Under the plastic hood of a pump motor, this part carries the mains inlet, switch and fuse holder, and holds the hood's rear. The datum is the left of two M4 threads, 60 apart, in the motor's flat top: x right, y back, z up, in mm.
- Switch and inlet snap into 2 mm sheet. Openings: 22 × 28.7 high at y −16, and 27.5 × 20 high at y 20. Both centre on x 94.6, z 35.2, on a face leaning 9° inward.
- A foam frame, 84 × 48, seals that face to the hood, centred at y 4.
- M3 eyes sit 18 either side of the inlet.
- Hood: M4 screws at x 8 and 58, y 49, z 34, on a face leaning 2° forward.
- Also: an M3 fuse holder, two separate M4 earth points, and a cable clip over a motor thread at x 22.
- Motor terminals begin at y −41, and the motor's flat top ends at y 8; behind that there is room under the panel.
- 4,000 a year, without stamping tools.

The inlet and switch need 2 mm sheet, and the earth needs metal that conducts, so the panel is 2 mm DC01 steel with a zinc finish and no paint. It is laser-cut and bent, as there are no stamping tools.

One blank does all the jobs with two bends. The base lies on the motor and is 84 mm deep, ending 3 mm short of the terminals. The right flange is bent by 99° to lie parallel to the hood's wall. Its 55 mm leg ends level with the foam frame's top, and the foam starts 7 mm clear of the bend. The rear tab, 80 mm wide, is bent by 92° to meet the hood's rear wall. The inside radii equal the sheet's thickness.

A thread cut in 2 mm would hold an M4 screw on less than three turns. The hood, earth and fuse holder positions therefore have holes for clinch nuts, 5.4 mm for M4 and 4.2 mm for M3. The M3 eyes get four turns in the sheet itself. Their holes are cut at 2.5 mm and tapped M3, as plain 3 mm holes would not hold them. Between the inlet's opening and each thread 2.75 mm of sheet remains.

The part in build123d (millimetres):

```python
"""Switch panel.

The origin is the base's front left corner, on its underside; the brief's datum lies at x 12, y 38, z 0.
"""

from math import cos, radians, sin, tan
from build123d import *

CUT = Mode.SUBTRACT
HOOD_LEAN = 9
HOOD_BACK_LEAN = 2
PANEL_T = 2
PANEL_L = 84
PANEL_TAB = (5, 85)
PANEL_FOLD = (PANEL_T, 2, (107.5, 55), (90 + HOOD_LEAN,))
TAB_FOLD = (PANEL_T, 2, (PANEL_L, 42), (90 + HOOD_BACK_LEAN,))
PANEL_SCREWS, TAB_SCREWS, TAB_SCREW_UP = [(12, 38), (72, 38)], (20, 70), 30
PANEL_EARTHS, FUSE, CLINCH = [(75, 72), (15, 72)], (45, 72), {3: (4.2, 6.3, 1.5), 4: (5.4, 7.9, 2)}  # clinch nuts: hole, body, height
UNIT_UP, SWITCH_Y, MAINS_Y = 31, 22, 58
CORD_EYES = (MAINS_Y - 18, MAINS_Y + 18)  # they anchor the clip that keeps the plug in
SWITCH_CUT, MAINS_CUT = (22, 28.7), (27.5, 20)  # rocker switch; IEC 60320 C14 inlet
PANEL_CLIP = (34, 38)


def folded(t, r, legs, angles):
    """The section of a bent strip that starts along x, its underside on y = 0."""
    with BuildSketch() as s:
        with BuildLine() as middle:
            end = Line((0, t / 2), (legs[0], t / 2))
            for leg, angle in zip(legs[1:], angles):
                arc = JernArc(end @ 1, end % 1, r + t / 2, angle)
                end = Line(arc @ 1, arc @ 1 + (arc % 1) * leg)
        trace(middle.edges(), t)
    return s.sketch


def flange_point(fold, up):
    """The point on the outside of a strip's second leg, so far beyond the bend."""
    t, r, legs, (angle,) = fold
    a = radians(angle)
    return legs[0] + (r + t) * sin(a) + up * cos(a), (r + t) * (1 - cos(a)) + up * sin(a)


def on_panel(y):
    x, z = flange_point(PANEL_FOLD, UNIT_UP)
    return Plane((x, y, z), (0, 1, 0), (1, 0, tan(radians(HOOD_LEAN)))).location


def on_tab(x):
    return Plane((x, *flange_point(TAB_FOLD, TAB_SCREW_UP)), (-1, 0, 0), (0, 1, tan(radians(HOOD_BACK_LEAN)))).location


with BuildPart() as p:
    extrude(Plane.XZ * folded(*PANEL_FOLD), PANEL_L, dir=(0, 1, 0))
    extrude(Plane.YZ.offset(PANEL_TAB[0]) * folded(*TAB_FOLD), PANEL_TAB[1] - PANEL_TAB[0], dir=(1, 0, 0))
    for y, size in ((SWITCH_Y, SWITCH_CUT), (MAINS_Y, MAINS_CUT)):
        with Locations(on_panel(y)):
            Box(*size, 3 * PANEL_T, mode=CUT)
    with Locations(*[on_tab(x) for x in TAB_SCREWS]):
        Cylinder(CLINCH[4][0] / 2, 3 * PANEL_T, mode=CUT)
    with Locations(*[on_panel(y) for y in CORD_EYES]):
        Cylinder(1.25, 3 * PANEL_T, mode=CUT)  # tapped M3 after cutting
    for d, places in ((4.5, [*PANEL_SCREWS, PANEL_CLIP]), (CLINCH[4][0], PANEL_EARTHS), (CLINCH[3][0], [FUSE])):
        with Locations(*places):
            Cylinder(d / 2, 3 * PANEL_T, mode=CUT)

result = p.part
```
